This body holds the piston and guides the jaws of a three-jaw air gripper, among chips and coolant; 200 a year. Heights from the carrier seat: a 116 mm base plate fills the first 7 mm and plugs an 85 mm mouth up to 12; an 84 mm piston at 6 bar stops at 33; its 20 mm stem drives a 42 mm wedge head that sinks to 39.5; jaw rails, 28 mm wide and 120 degrees apart, run at 48.5 with 14 mm keels down to 42.75, under hardened gibs at 55 to 64.5 whose tongues reach 21.9 mm from the jaw's midplane; a centre plate lies at 70.5. Three M6 screws and two 5 mm dowels stand on a 101 mm circle, three 12 mm bushes, 25 long, at radius 28.5 between jaws, and each finger pushes outward with 820 N at 129.5. Three M5 screws on a 95 mm circle hold the base plate; opening air comes up through its middle, closing air through its rim, 47.7 mm from the axis. A switch holder hangs under each jaw on two M5 screws, 21 mm apart at 26, and a 1 mm sheet, 30 mm wide, lies over each rail flush with the top; from radius 36.5 outward it is open 18 mm wide along the middle.

Each finger's push makes 820 N × 72 mm = 59 N m at the guide. Over some 40 mm of guide length, that alone would lift the jaw's tail against its gibs with about 1.5 kN. In a steady grip the sinking wedge pulls the tail down, with 3.1 kN / 3 × 55 mm = 57 N m about the guide's outer end, and leaves little of that lift; but I don't count on it when a finger is knocked. The gibs' tongues therefore sit in closed pockets under a 6 mm roof, and their screws only keep them in place.

The guides are 52 mm wide and run out to radius 75. Beside the pockets 3.9 mm of wall is left, or 3.3 mm behind a shallow label recess. That is why I take 7075 and not a softer alloy.

Cylinder, stem bore and wedge well are turned from bar, on one axis. Guides, slots and air ways are then milled, and the whole is hard anodised. The cylinder's wall is 16 mm thick, which leaves room for the screws and air ways. Its mouth is 1 mm wider than the bore and joins it by a cone, so the piston's seal enters without being cut.

CAD program (FreeCAD, mm):

```python
"""Gripper body."""

import math
import FreeCAD as App
import Part
from FreeCAD import Vector

LABEL_R = 3.5
LABEL_DEPTH = 0.6
GROOVE_W = 2.7
GROOVE_DEPTH = 1.65
JAW_ANGLES = (0, 120, 240)
BODY_D, BASE_T, DECK, BODY_TOP, EDGE = 116, 7, 46.5, 70.5, 0.5
GUIDE_W, GUIDE_END, GUIDE_FOOT, GUIDE_CORNER, GUIDE_ROOT_R = 52, 75, 36.5, 3, 5.5
WEB_FLAT, WEB_R = 36, 8.5
BOLT_R, NOTCH_W, NOTCH_Z = 50.5, 17, 37.5
BOLT_SEAT_Z = 20
PORT_Z, PORT_ANGLE, PORT_FACE = 21.5, 15.5, (13, 1)
DECK_BEVEL, DECK_BEVEL_ARC = 0.4, 58
GUIDE_LABEL_AT, GUIDE_LABEL = (51.5, 58), (38.5, 13.5)
BORE_D = 84
BORE_TOP = 33
MOUTH_D, MOUTH_TOP, MOUTH_LEAD = 85, 13, 1.4  # the piston's ring passes the air slot in a wider mouth and enters by a 20 degree cone
ROD_SEAL_Z = 36
RISER_X, RISER_Y, SCALLOP_D, SCALLOP_AT, SCALLOP_H = 45.4, 14.5, 22, 37.5, 2  # air ways in the wall and their cuts into the bore
OPEN_RISER, CLOSE_RISERS = (-RISER_X, -RISER_Y), [(RISER_X, -RISER_Y), (-RISER_X, RISER_Y)]
STEM_D = 20
WELL_D = 42
WELL_FLOOR = 39
HOOK_W = 14
JAW_SWITCH_AT = (61, 0)
SIDE_PLAY = 0.1
SLOT_FLOOR = 48.5
GIB_FOOT = 55
GIB_H = 9.5
GIB_BACK = 15.6
GIB_START = 23
GIB_CUTTER = 25
TONGUE_BACK = 22.1
GIB_SCREW = (12, 17.9)
RAIL_W = 28
GIB_MID = (GIB_START + GUIDE_END) / 2
KEEL_FLOOR = 42.5
SHEET_T = 1
SHEET_W = 30
PLATE_T = 3
PLATE_SCREW = (23.5, 19.3)
STAR_Z = 79.5
PUSHER_R = 28.5
BUSH_D = 12
BUSH_L = 25
COLLAR = (11.5, 2)
PUSHER_TRAVEL = STAR_Z - BODY_TOP - PLATE_T
COLLAR_TOP = BODY_TOP - BUSH_L
PIN_FOOT = COLLAR_TOP - COLLAR[1]
SPRING_FOOT = PIN_FOOT - PUSHER_TRAVEL - SIDE_PLAY  # room under each bush for a sprung pusher pin, which stands on this floor while its snap ring is pushed on
HOLDER_SCREW_Y = 10.5
HOLDER_SCREW_Z = 26
COARSE = {4: 0.7, 5: 0.8, 6: 1, 8: 1.25, 10: 1.5}
DRILL_POINT = 140
TIGHT = -0.02
ORIGIN, X, Y, Z = Vector(0, 0, 0), Vector(1, 0, 0), Vector(0, 1, 0), Vector(0, 0, 1)


def turned_by(point, angle):
    v = App.Rotation(Z, angle).multVec(Vector(point[0], point[1], 0))
    return v.x, v.y


def threefold(*points, start=0):
    return [turned_by(p, start + a) for a in JAW_ANGLES for p in points]


def down_from(z, at):
    """Places of holes that go down from a level, with z out of the hole."""
    return [App.Placement(Vector(x, y, z), App.Rotation()) for x, y in at]


def up_from(z, at):
    return [App.Placement(Vector(x, y, z), App.Rotation(X, 180)) for x, y in at]


def inward_from(radius, at, angle):
    """Places of holes that go in from the side, at (y, z) in a face turned by the angle."""
    turn = App.Placement(ORIGIN, App.Rotation(Z, angle))
    return [turn * App.Placement(Vector(radius, y, z), App.Rotation(Y, 90)) for y, z in at]


def half_section(points):
    """The face of a turned piece, from (diameter, z) corners."""
    corners = [Vector(d / 2, 0, z) for d, z in points]
    return Part.Face(Part.makePolygon(corners + corners[:1]))


def turned(points, angle=360):
    return half_section(points).revolve(ORIGIN, Z, angle)


def holes(places, d, depth, tap=None, ream=0, sink=None, mouth=0):
    """Like holes: drill and depth; tap (size, depth); reamed depth; flat counterbore (size, depth); 90 degree mouth."""
    drill = round(d - 0.2, 1) if ream else d
    steps = [s for s in (sink, tap, (d, ream) if ream else None, (drill, depth)) if s]
    points = [(0, 0), (steps[0][0] + 2 * mouth, 0)]
    if mouth:
        points.append((steps[0][0], -mouth))
    for k, (size, foot) in enumerate(steps):
        if k:
            points.append((size, -steps[k - 1][1]))
        points.append((size, -foot))
    points.append((0, -depth - drill / 2 / math.tan(math.radians(DRILL_POINT / 2))))
    room = turned(points)
    return [room.transformed(place.toMatrix()) for place in places]


def tapped(places, size, depth, drilled=None, mouth=0.3):
    pitch = COARSE[size]
    return holes(places, round(size - pitch + 0.01, 1), drilled or depth + 2 * pitch, tap=(size, depth), mouth=mouth)


def reamed(places, size, depth, mouth=0.3):
    return holes(places, size, depth + 1, ream=depth, mouth=mouth)


BOLTS, PUSHERS = threefold((BOLT_R, 0), start=60), threefold((PUSHER_R, 0), start=60)
GRIPPER_PINS, BASE_SCREWS = [(0, BOLT_R), (0, -BOLT_R)], threefold((47.5, 0), start=15)
PLATE_SCREWS = threefold(PLATE_SCREW, (PLATE_SCREW[0], -PLATE_SCREW[1]))
HOLDER_SCREWS = [(s * HOLDER_SCREW_Y, HOLDER_SCREW_Z) for s in (1, -1)]
GIB_SCREWS = threefold(*[(GIB_MID + GIB_SCREW[0], s * GIB_SCREW[1]) for s in (1, -1)])
PORT_ANGLES = [180 + s * PORT_ANGLE for s in (1, -1)]

BOLT_HOLES = holes(down_from(NOTCH_Z, BOLTS), 6.6, NOTCH_Z - BASE_T + 1, sink=(10.5, NOTCH_Z - BOLT_SEAT_Z))
BODY_TAPS = tapped(up_from(BASE_T, BASE_SCREWS), 5, 10.5)
BODY_PIN_HOLES = reamed(up_from(BASE_T, GRIPPER_PINS), 5 + TIGHT, 10)
RISERS = (holes(up_from(BASE_T, [OPEN_RISER]), 3, PORT_Z + 3 - BASE_T)
          + holes(up_from(BASE_T, CLOSE_RISERS), 3, BORE_TOP + 0.5 - BASE_T))
SIDE_PORTS = [room for a in PORT_ANGLES
              for room in tapped(inward_from(BODY_D / 2 - PORT_FACE[1], [(0, PORT_Z)], a), 5, 8, drilled=13, mouth=0.9)]
HOLDER_TAPS = [room for a in JAW_ANGLES for room in tapped(inward_from(BODY_D / 2, HOLDER_SCREWS, a), 5, 8.5, mouth=0)]
PLATE_TAPS = tapped(down_from(BODY_TOP, PLATE_SCREWS), 4, 8.5)
GIB_SCREW_HOLES = holes(up_from(GUIDE_FOOT, GIB_SCREWS), 4.5, GIB_FOOT - GUIDE_FOOT + 0.5, sink=(7.5, 4.5))
SWITCH_WAYS = holes(down_from(KEEL_FLOOR, threefold(JAW_SWITCH_AT)), 4.5, KEEL_FLOOR - GUIDE_FOOT + 0.5)  # through the guide's floor, for an optional 4 mm inductive switch that looks up at the jaw


def at_radius(solid, low, high):
    """The upright edges of a slab between two distances from the axis."""
    return [e for e in solid.Edges
            if abs(e.Vertexes[0].Z - e.Vertexes[-1].Z) > 1e-4
            and low < math.hypot(e.CenterOfMass.x, e.CenterOfMass.y) < high]


def disc(d, at, low, high):
    return Part.makeCylinder(d / 2, high - low, Vector(at[0], at[1], low))


def panel(size, radius, height):
    """A plate with round corners, centred on the origin and standing on it."""
    plate = Part.makeBox(size[0], size[1], height, Vector(-size[0] / 2, -size[1] / 2, 0))
    return plate.makeFillet(radius, at_radius(plate, 0, BODY_D))


def arms(width, length, low, high):
    arm = Part.makeBox(length, width, high - low, Vector(0, -width / 2, low))
    first, *others = [arm.rotated(ORIGIN, Z, a) for a in JAW_ANGLES]
    return first.multiFuse(others).removeSplitter()


def groove(d, root, z, width=GROOVE_W):
    return [(d, z - width / 2), (root, z - width / 2), (root, z + width / 2), (d, z + width / 2)]


def guide_block():
    corner = WEB_FLAT / math.cos(math.radians(30))
    corners = [Vector(corner * math.cos(math.radians(a)), corner * math.sin(math.radians(a)), DECK) for a in range(30, 390, 60)]
    web = Part.Face(Part.makePolygon(corners + corners[:1])).extrude(Vector(0, 0, BODY_TOP - DECK))
    guides = arms(GUIDE_W, GUIDE_END, DECK, BODY_TOP).fuse(web).removeSplitter()
    guides = guides.makeFillet(WEB_R, at_radius(guides, 0, BODY_D / 2))
    guides = guides.makeFillet(GUIDE_CORNER, at_radius(guides, GUIDE_END, BODY_D))
    return guides.makeChamfer(EDGE, [e for e in guides.Edges if e.CenterOfMass.z > BODY_TOP - 0.01])


def deck_block():
    deck = arms(GUIDE_W, GUIDE_END, GUIDE_FOOT, DECK).fuse(disc(BODY_D, (0, 0), GUIDE_FOOT, DECK)).removeSplitter()
    deck = deck.makeFillet(GUIDE_ROOT_R, at_radius(deck, 0, GUIDE_END))
    return deck.makeFillet(GUIDE_CORNER, at_radius(deck, GUIDE_END, BODY_D))


def bolt_notches():
    """Radial notches with a round inner end and a bevelled mouth, open at the rim."""
    side = [(NOTCH_W, NOTCH_Z), (NOTCH_W, DECK - DECK_BEVEL), (NOTCH_W + 2 * DECK_BEVEL, DECK)]
    end = turned([(0, NOTCH_Z), *side, (0, DECK)], 180).rotated(ORIGIN, Z, 90)
    corners = [Vector(0, d / 2, z) for d, z in side] + [Vector(0, -d / 2, z) for d, z in reversed(side)]
    way = Part.Face(Part.makePolygon(corners + corners[:1])).extrude(Vector(BODY_D / 2 + NOTCH_W / 2 - BOLT_R, 0, 0))
    notch = end.fuse(way).removeSplitter().translated(Vector(BOLT_R, 0, 0))
    return [notch.rotated(ORIGIN, Z, a + 60) for a in JAW_ANGLES]


def gib_grooves():
    start, r = GIB_START - GIB_CUTTER / 2, GIB_CUTTER / 2
    way = panel((BODY_D - start, 2 * GIB_BACK), r, GIB_H).translated(Vector((start + BODY_D) / 2, 0, GIB_FOOT))
    tongue = panel((2 * GIB_SCREW[0] + GIB_CUTTER, 2 * TONGUE_BACK), r, GIB_H).translated(Vector(GIB_MID, 0, GIB_FOOT))
    return way.fuse(tongue).removeSplitter()


def guide_label(angle, s):
    place = App.Placement(Vector(GUIDE_LABEL_AT[0], s * (GUIDE_W / 2 - LABEL_DEPTH), GUIDE_LABEL_AT[1]), App.Rotation(X, -90 * s))
    turn = App.Placement(ORIGIN, App.Rotation(Z, angle))
    return panel(GUIDE_LABEL, LABEL_R, LABEL_DEPTH).transformed((turn * place).toMatrix())


SCALLOPS = [(Vector(p[0], p[1], 0).normalize() * SCALLOP_AT, top) for p, top in [(OPEN_RISER, MOUTH_TOP), *[(p, BORE_TOP) for p in CLOSE_RISERS]]]
CYLINDER_BORE = [(MOUTH_D + 1.1, BASE_T), (MOUTH_D, BASE_T + MOUTH_LEAD), (MOUTH_D, MOUTH_TOP), (BORE_D, MOUTH_TOP + MOUTH_LEAD),
                 (BORE_D, BORE_TOP), (STEM_D + 0.6, BORE_TOP), (STEM_D, BORE_TOP + 0.3)]
WEDGE_WELL = [(STEM_D, WELL_FLOOR - EDGE), (STEM_D + 2 * EDGE, WELL_FLOOR), (WELL_D, WELL_FLOOR), (WELL_D, BODY_TOP - EDGE), (WELL_D + 2 * EDGE, BODY_TOP)]

body = disc(BODY_D, (0, 0), BASE_T, GUIDE_FOOT)
body = body.fuse(deck_block()).removeSplitter()
body = body.fuse(guide_block()).removeSplitter()
for notch in bolt_notches():
    body = body.cut(notch)
rim = turned([(BODY_D - 2 * DECK_BEVEL, DECK), (BODY_D + 2 * DECK_BEVEL, DECK - 2 * DECK_BEVEL), (BODY_D + 2 * DECK_BEVEL, DECK)], DECK_BEVEL_ARC)
for angle in JAW_ANGLES:
    body = body.cut(rim.rotated(ORIGIN, Z, angle + 60 - DECK_BEVEL_ARC / 2))
body = body.cut(arms(RAIL_W + 2 * SIDE_PLAY, BODY_D, SLOT_FLOOR, BODY_TOP))
body = body.cut(arms(HOOK_W + 2 * EDGE, BODY_D, KEEL_FLOOR, SLOT_FLOOR))
body = body.cut(arms(SHEET_W + 4 * SIDE_PLAY, BODY_D, BODY_TOP - SHEET_T, BODY_TOP))
gib_room = gib_grooves()
for angle in JAW_ANGLES:
    body = body.cut(gib_room.rotated(ORIGIN, Z, angle))
body = body.removeSplitter()

# Cylinder, stem bore with its seal groove, and the wedge's well
body = body.cut(turned([(0, BASE_T), *CYLINDER_BORE, *groove(STEM_D, STEM_D + 2 * GROOVE_DEPTH, ROD_SEAL_Z), *WEDGE_WELL, (0, BODY_TOP)]))
for at, top in SCALLOPS:
    body = body.cut(disc(SCALLOP_D, (at.x, at.y), top - SCALLOP_H, top))
bush_room = turned([(0, SPRING_FOOT), (BUSH_D, SPRING_FOOT), (BUSH_D, BODY_TOP - 0.3), (BUSH_D + 0.6, BODY_TOP), (0, BODY_TOP)])
for x, y in PUSHERS:
    body = body.cut(bush_room.translated(Vector(x, y, 0)))
for angle, s in zip(JAW_ANGLES[1:], (1, -1)):
    body = body.cut(guide_label(angle, s))
port_face = Part.makeCylinder(PORT_FACE[0] / 2, 2 * PORT_FACE[1], Vector(BODY_D / 2 - PORT_FACE[1], 0, PORT_Z), X)
for angle in PORT_ANGLES:
    body = body.cut(port_face.rotated(ORIGIN, Z, angle))
body = body.removeSplitter()

for rooms in (BOLT_HOLES, BODY_TAPS, BODY_PIN_HOLES, RISERS, SIDE_PORTS, HOLDER_TAPS, SWITCH_WAYS, PLATE_TAPS, GIB_SCREW_HOLES):
    for room in rooms:
        body = body.cut(room)

result = body.removeSplitter()
Part.show(result)
```
